Switchgear lies on a flat mounting plate inside a roof box, over a ceiling lamp. Two of these carry the plate, one near each edge. 200 a year.

Datum: middle of the ceiling sheet's upper face.
- Ceiling: 1.2 mm stainless. Its underside shows in a clean passage, so nothing may pierce it.
- Mounting plate: 600 (x) by 640 (y), 2 thick, about 12 kg with its gear. It is fixed by M4 screws at x = ±285, y = ±240, put in from above; nobody can reach beneath it.
- A frame round the lamp stands 18 high within x = ±370, y = ±85. The plate must pass over it.
- The lid leaves room for the plate's underside at 30 at most.
- Indoors and dry.

The height comes first. The lamp's frame is 18 mm high, so the bearer is 20, which carries the plate 2 mm clear of it.

It is a channel, 40 wide and 600 long, laid across the box with its web up and its legs on the ceiling. The web gives the plate a flat seat along its full width, and the long legs spread 6 kg over thin sheet. They are welded down, since no screw may go through. That is why it is stainless 304, like the sheet it is welded to.

The screws need a thread without a loose nut. Two M4 collars, 285 mm either side of the middle, are formed down into the channel. With the 2 mm web they give 3.6 mm of thread, more than a thin sheet alone could. The blank is turret punched, which forms the collars as well, and then bent twice.

The model, in CadQuery:

```python
"""Gear bearer. Carries the gear plate over the ceiling lamp.

Drawn upside down and a quarter turn round: z = 0 is the web's seat for the plate, 20 above the ceiling, and y runs along the brief's x.
"""

import cadquery as cq

SHEET, PLATE, HEAVY = 1.2, 2, 3
COLLAR = {SHEET: (4, 1.2), PLATE: (4, 1.6), HEAVY: (6, 2.4)}  # thread and height of each gauge's tapped collar; all match a nut but the thinnest, which holds only covers
BEARER = (40, 20, 600)
GEAR_SCREWS = (570, 480)


def collars(body, spots, t):
    """Tapped collars, drawn through the sheet from the face on which the spots lie."""
    thread, height = COLLAR[t]
    places = cq.Workplane("XY").pushPoints(spots)
    bosses = places.circle((thread + t) / 2).extrude(t + height)
    holes = places.circle(thread / 2).extrude(t + height)
    return body.union(bosses).cut(holes)


def channel(width, depth, length, t):
    """A folded channel along y: its web lies on z = 0 and its legs point up."""
    outside = (
        cq.Workplane("XY")
        .box(width, length, depth, centered=(True, True, False))
        .faces("<Z").edges("|Y").fillet(2 * t)
    )
    inside = (
        cq.Workplane("XY", origin=(0, 0, t))
        .box(width - 2 * t, length, depth - t, centered=(True, True, False))
        .faces("<Z").edges("|Y").fillet(t)
    )
    return outside.cut(inside)


bearer = channel(*BEARER, PLATE)
result = collars(bearer, [(0, -GEAR_SCREWS[0] / 2), (0, GEAR_SCREWS[0] / 2)], PLATE)
```
